- Three wires run through a drone's folding arm. This part holds them where they enter the tube, so that folding never tugs at the connectors further out.
- Datum: the bore's axis, y upward, sizes in mm.
- Seat: a smooth bore of 19, 70 long, right through the arm's aluminium socket and its spigot, with a 1 mm lead-in at the spigot's end. The part goes in at that end, before the arm's tube is bonded over the spigot. From then on the bore is within reach only from the hinge, where a push-in nylon bush lines its mouth.
- Wires: two of 4 diameter at (±3.5, -2.5), and one of 2.4 at (0, 4).
- The wires arrive with connectors of 5.5 already on them.
- It must go in by hand, stay put under vibration and come out again for repair.
- Damp air, some farm chemicals.
- 1,600 a year.

The connectors are thicker than the wires, so a closed hole that grips the wire can't be threaded over them. Each hole therefore has a slit to the rim, and its wire goes in sideways.

Rubber gives grip without clamps or screws, and EPDM stands damp and chemicals. The disc is 3 mm thick and 19.6 mm across. Pushed into the 19 mm bore, it is squeezed by 0.6 mm, which shuts the slits and presses the holes onto the wires. The holes are cut at the wires' own sizes, 4 and 2.4 mm. For repair the arm is folded, the nylon bush is taken out, and the wires are unplugged at the tube's far end and drawn back toward the hinge. Their connectors are thicker than the holes, and bring the disc out with them.

The slits run straight outward from each hole, so none weakens the rubber between two wires. They are only 0.2 mm wide, which a laser cuts in the same pass as the outline and holes. The part is flat and needs no mould.

CAD program (build123d, mm):

```python
"""Wire grip. y is upward in the arm. Each wire goes in sideways through its slit."""

from math import atan2, degrees
from build123d import *

SOCKET_BORE = 19
POWER_WIRE, THIN_WIRE, GRIP_T, GRIP_POWER, GRIP_SIGNAL, GRIP_SLIT = 4, 2.4, 3, (3.5, -2.5), 4, 0.2  # a slit rubber plug in the spigot grips the arm's wires

with BuildPart() as grip:
    with BuildSketch():
        Circle(SOCKET_BORE / 2 + 0.3)
        for (x, y), d in [((side * GRIP_POWER[0], GRIP_POWER[1]), POWER_WIRE) for side in (-1, 1)] + [((0, GRIP_SIGNAL), THIN_WIRE)]:
            with Locations((x, y)):
                Circle(d / 2, mode=Mode.SUBTRACT)
                Rectangle(SOCKET_BORE, GRIP_SLIT, rotation=degrees(atan2(y, x)), align=(Align.MIN, Align.CENTER), mode=Mode.SUBTRACT)
    extrude(amount=GRIP_T)

result = grip.part
```
